The panel closes the middle of a small robot's motor bay at the rear and shows two tail lamps and two reversing lamps, all 5 mm LEDs with a 5.8 mm flange, fitted from inside. It stands upright between two 3 mm decks whose facing sides are 30 mm apart. Each deck has two slots, 8.3 × 3.3 mm, centred 19 mm either side of the middle. Posts beside the panel leave 52 mm between them, and those posts, not the panel, must set the distance between the decks. It carries no load beyond handling, is used indoors, and 150 are needed a year.

Slots 3.3 mm wide suit a 3 mm sheet, so the panel is laser-cut acrylic and needs no screws: the upper deck traps it.

The body is 46 mm wide, which puts its sides flush with the outer ends of the tabs and leaves 3 mm to each post. It is 29.7 mm high. The missing 0.3 mm keeps it from propping the decks apart before the posts are tight. The four tabs are 8 mm wide and end flush with the decks' outer faces.

Four 5.2 mm holes take the LEDs, which are glued in with their flanges against the inside. They sit 29 mm apart, in rows 10 and 20 mm over the lower deck, so each pair reads as a left and a right lamp.

The model, in build123d:

```python
"""Rear panel."""

from build123d import *

SHEET = 3
STOREY = 30
PANEL_W = 46
TAB_W, TAB_X = 8, 19
SLOT_PLAY = 0.3
LAMP_X, TAIL_LAMP_Z, REVERSE_LAMP_Z = 14.5, 10, 20
LED_HOLE = 5.2


def outline_panel():
    with BuildSketch() as panel:
        Rectangle(PANEL_W, STOREY - SLOT_PLAY, align=(Align.CENTER, Align.MIN))  # the posts alone set the decks' distance
        with Locations((0, STOREY / 2)), GridLocations(2 * TAB_X, 0, 2, 1):  # tabs, flush in both decks
            Rectangle(TAB_W, STOREY + 2 * SHEET)
    return panel.sketch


def outline_rear_panel():
    blank = outline_panel()
    with BuildSketch() as panel:
        add(blank)
        with Locations((0, TAIL_LAMP_Z), (0, REVERSE_LAMP_Z)), GridLocations(2 * LAMP_X, 0, 2, 1):
            Circle(LED_HOLE / 2, mode=Mode.SUBTRACT)
    return panel.sketch


outline = outline_rear_panel()

with BuildPart() as sheet:
    extrude(outline, amount=SHEET)

result = sheet.part
```
